- Sets the reach of a motorcycle clutch lever: a gloved thumb turns it, and a threaded rod moves in or out.
- The rod is M6 × 0.75 and cannot turn. At one end of its 12 mm travel, a plain 6.0 mm land enters the wheel by 2.1 mm from the inboard face.
- The wheel is trapped in a window 9.5 mm wide, whose floor is 10.8 mm from the rod's axis. The blade's faces lie 7 mm from that axis, its open edge 6.8 mm.
- A sprung 3 mm ball presses on the outboard face, 6.5 mm from the axis. It must give clicks of at most 0.1 mm of rod travel.
- The rod thrusts the wheel against the window's outboard wall with up to 1.8 kN.
- Wet, gritty and shaken by the engine.
- Yearly need: 2,000.

With a 0.75 mm pitch, clicks of 0.1 mm need at least eight dimples. Eleven give 0.068 mm and still leave about 1 mm of face between neighbours. Each is a 90 degree cone, 2.6 mm across, in which the ball centres itself.

The wheel is 21 mm across, so it stands 3.5 mm proud of both blade faces and clears the window's floor by 0.3 mm. A width of 9.3 mm leaves 0.2 mm of end play. Ten flutes and a waist round the middle cut the rim into two rows of lugs for a glove to catch.

A 6.2 mm relief, 3.3 mm deep, makes room for the rod's land. The remaining 6 mm of thread carries 1,800 / (π × 6 × 6) = 16 MPa in shear, or 32 if only half the area works. Aluminium 6061-T6 is ample. The wheel is turned and tapped, then fluted and dimpled, tumbled and black anodised.

The part in CadQuery (millimetres):

```python
"""Thumbwheel."""

import cadquery as cq

ROD_D = 6
WHEEL_D, WHEEL_W, WHEEL_CHAMFER = 21, 9.3, 1
RELIEF_D, RELIEF_L = 6.2, 3.3  # room in the wheel for the rod's land
WAIST_R, WAIST_DEPTH, FLUTES, FLUTE_R, FLUTE_DEPTH = 2, 1.2, 10, 2, 1.6
DIMPLES = 11
DIMPLE_D = 2.6
DETENT_R = 6.5
FLUTE_AT = WHEEL_D / 2 + FLUTE_R - FLUTE_DEPTH

waist = (
    cq.Workplane("XZ")
    .moveTo(WHEEL_D / 2 + WAIST_R - WAIST_DEPTH, WHEEL_W / 2)
    .circle(WAIST_R)
    .revolve(360, (0, 0), (0, 1))
)
flutes = (
    cq.Workplane("XY")
    .polarArray(FLUTE_AT, 0, 360, FLUTES)
    .circle(FLUTE_R)
    .extrude(WHEEL_W)
)
dimple = cq.Solid.makeCone(
    0, DIMPLE_D, DIMPLE_D, pnt=cq.Vector(0, 0, WHEEL_W - DIMPLE_D / 2)
)
dimples = (
    cq.Workplane("XY")
    .polarArray(DETENT_R, 0, 360, DIMPLES)
    .eachpoint(lambda loc: dimple.moved(loc))
)
bore = cq.Workplane("XY").circle(ROD_D / 2).extrude(WHEEL_W)
relief = cq.Workplane("XY").circle(RELIEF_D / 2).extrude(RELIEF_L)

wheel = (
    cq.Workplane("XY")
    .circle(WHEEL_D / 2)
    .extrude(WHEEL_W)
    .edges("%CIRCLE")
    .chamfer(WHEEL_CHAMFER)
    .cut(waist)
    .cut(flutes)
    .cut(dimples)
    .cut(bore)
    .cut(relief)
)

result = wheel
```
